The robot's black visor passes only infrared, so each of its two blue eye lamps needs a small window. That makes 40,000 windows a year.

Datum: the visor's outer skin at the eye. The visor is 2 mm thick there, and its opening will be cut to suit your part. From outside, the eye should be a round blue spot of about 4.6 mm, flush with the skin and visible from well off to the side. A finger must not find an edge to pick at, and the window must not come out forwards.

The lamp behind it is 5 mm across with a domed end. Its tip lies 4.3 mm under the skin, measured along the lamp's axis, and that axis leans 22° from the skin's normal. The window must not touch it. The robot stays indoors.

A window that goes in from behind and widens inward cannot come out forwards, so the lens is a cone. It is 4.6 mm across at the skin and flares at 32° to 7.2 mm at the back. The cone also stops it level with the skin, and glue in the seat holds it there.

The wide back has a second use. The lamp shines 22° off the normal, and the large face still catches its light. Diffusing blue polycarbonate spreads that light, so the spot is seen from the side. It is moulded, as the volume and the size suggest.

The cone is 2.1 mm deep, just more than the visor's wall. Behind it a straight land of 0.7 mm takes the gate, out of sight and clear of the seat. The whole lens is 2.8 mm thick and ends about 1 mm from the lamp.

The part in build123d (millimetres):

```python
"""Eye lens. z = 0 lies in the visor's skin."""

import math
from build123d import *

DRAFT = 0.6
EYE_LENS_D = 4.6
EYE_LENS_H, EYE_LENS_LAND, EYE_LENS_FLARE = 2.8, 0.7, 32  # the visor passes only infrared, so each eye has a flush window


def slope(length, degrees=DRAFT):
    return length * math.tan(math.radians(degrees))


cone_h = EYE_LENS_H - EYE_LENS_LAND
r = EYE_LENS_D / 2 + slope(cone_h, EYE_LENS_FLARE)
with BuildPart() as lens:
    with BuildSketch(Plane.XZ):
        Polygon((0, 0), (0, -EYE_LENS_H), (r, -EYE_LENS_H), (r, -cone_h), (EYE_LENS_D / 2, 0), align=None)
    revolve(axis=Axis.Z)

result = lens.part
```
